- Pulls the two neck plates of a folding scooter against the block between them when a cam lever shuts.
- Along the rod, from the left plate's outer face: the right plate's outer face at 44.2 mm, a pressure plate up to 53.2 mm, and the centre of the lever's cross nut (M6, 10 mm diameter) at 63.1 mm.
- Left of the datum sits a knurled M6 adjusting nut, 8 mm long. It may back off by 2 mm but must never come off.
- The plates have 6.2 mm holes. Inside the block the rod swings along a 7 mm wide arc slot, whose ends stop the fold.
- Pull: up to 2.5 kN with the lever shut.
- Rain and salt get into the slot, and a coating would rub off there.
- 20,000 a year.

Because the rod rubs in a wet slot, it is bare 304 stainless, passivated, with no plating to lose. It is cut from 6 mm wire, its ends are reduced, and an M6 thread is rolled on each. The full pull gives 2,500 N / 20.1 mm² = 124 MPa in the thread.

The length follows the stack. On the right the rod ends 4 mm past the cross nut's centre, which leaves 9 mm of thread in a 10 mm nut. Thread lock holds it there; without it, turning the adjusting nut back against its clip could unscrew the rod from the cross nut. On the left it stands out 12.5 mm: 8 mm for the adjusting nut, 2 mm for backing off, and the rest for a retaining clip. That makes 79.6 mm.

The clip's groove is turned 0.75 mm wide down to 4 mm diameter, for a standard E-clip. It lies outside the adjusting nut, so the weakest section of the rod carries none of the pull. Both ends have a 0.6 mm chamfer to start the nuts.

CAD program (CadQuery, mm):

```python
"""Cam rod. It runs along +z from its left end; the brief's datum, the left plate's outer face, lies at z = 12.5."""

from math import cos, radians, sin, tan
import cadquery as cq

BLOCK_HALF = 16
NECK_T = 6
NECK_PLAY = 0.1
CAM_R = 9
CAM_THROW = 1
CAM_PAST = 10
LEVER_SLOT = 6.6
ROD_D = 6
ROD_TAIL = 12.5
CLIP_GAP = 2
PAD_T = 9
KNOB_L = 8
ROD_PAST = 4


def polar(r, angle, centre=(0, 0)):
    return centre[0] + r * cos(radians(angle)), centre[1] + r * sin(radians(angle))


NECK_IN = BLOCK_HALF + NECK_PLAY
NECK_OUT = NECK_IN + NECK_T
CAM_CENTRE = polar(CAM_THROW, 180 + CAM_PAST)
CAM_SHUT = CAM_R - CAM_CENTRE[0] - LEVER_SLOT / 2 * tan(radians(1)) - 0.02
ROD_L = ROD_TAIL + 2 * NECK_OUT + PAD_T + CAM_SHUT + ROD_PAST


def turned(*points):
    """A round piece from its half section (r, z)."""
    return cq.Workplane("XZ").polyline(points).close().revolve(360, (0, 0, 0), (0, 1, 0))


CLIP_GROOVE, CLIP_FLOOR, CLIP_WIDE = ROD_TAIL - KNOB_L - CLIP_GAP, 4, 0.75  # for DIN 6799 4, from the rod's left end

r, g = ROD_D / 2, CLIP_GROOVE

result = turned((0, 0), (r - 0.6, 0), (r, 0.6), (r, g - CLIP_WIDE), (CLIP_FLOOR / 2, g - CLIP_WIDE), (CLIP_FLOOR / 2, g), (r, g), (r, ROD_L - 0.6), (r - 0.6, ROD_L), (0, ROD_L))
```
